Under the deck of a laboratory robot, four separate cross bars carry the load. I want a member that ties them together lengthwise, so that a heavy corner of a crate doesn't rest on one bar alone.

Take x = 0 at the deck's middle and z = 0 at the bars' undersides. The bars are 30 mm wide, centred at x = ±73 and ±200. The tie runs along x beneath all four and is held at the outer two. It mustn't stick out beyond the deck's edges at x = ±215, plastic end caps of 3 mm included.

Worst load: 1 kN down on one middle bar, right over the tie.

Cables will hang from its underside at places that are found only during wiring. The robot has two ties, and we build three robots a year.

Between the outer bars the tie spans 400 mm. With 1 kN at x = 73, which is 127 mm from one support, the moment is 1,000 × 127 × 273 / 400 = 87 N m. That ignores any help from the middle bar itself. A 30 × 30 slotted profile in 6063-T6 has about 2.4 cm³, so it sees 36 MPa and needs nothing deeper.

The slots suit the rest of the job. Brackets from the outer bars fix into the side slot. The bottom slot takes a cable clip anywhere along its length, so the wiring needn't be decided now.

Cut to 420 mm, the tie ends at x = ±210. With its caps it reaches ±213, which is 2 mm inside the deck's edges.

It is a plain sawn length with no drilling.

The part in FreeCAD (millimetres):

```python
"""Deck tie, drawn along z with its middle at the origin. In the robot its length lies along x, and its centre line 15 below the bars' undersides."""

import FreeCAD as App
import Part
from FreeCAD import Vector

GRID = 30
HALF = GRID / 2
SLOT_MOUTH, SLOT_WIDE, SLOT_LIP, SLOT_SIDE, SLOT_DEEP, SLOT_FLOOR = 8.2, 16.5, 2.1, 5, 9.2, 8
CORE_HOLE, PROFILE_R = 6.8, 2
DECK_TIE_L = 420


def slot_points():
    """One slot, across the face and into it."""
    half = [(SLOT_MOUTH / 2, 0), (SLOT_MOUTH / 2, SLOT_LIP), (SLOT_WIDE / 2, SLOT_LIP), (SLOT_WIDE / 2, SLOT_SIDE), (SLOT_FLOOR / 2, SLOT_DEEP)]
    return half + [(-u, deep) for u, deep in reversed(half)]


length = DECK_TIE_L

bar = Part.makeBox(GRID, GRID, length, Vector(-HALF, -HALF, -length / 2))
corners = [e for e in bar.Edges if abs(e.CenterOfMass.z) < 0.001]
bar = bar.makeFillet(PROFILE_R, corners)

points = [Vector(u, deep - HALF, -length / 2) for u, deep in slot_points()]
slot = Part.Face(Part.makePolygon(points + points[:1])).extrude(Vector(0, 0, length))
slots = [slot.rotated(Vector(0, 0, 0), Vector(0, 0, 1), angle) for angle in (0, 90, 180, 270)]
core = Part.makeCylinder(CORE_HOLE / 2, length, Vector(0, 0, -length / 2))

result = bar.cut(slots + [core])
Part.show(result)
```
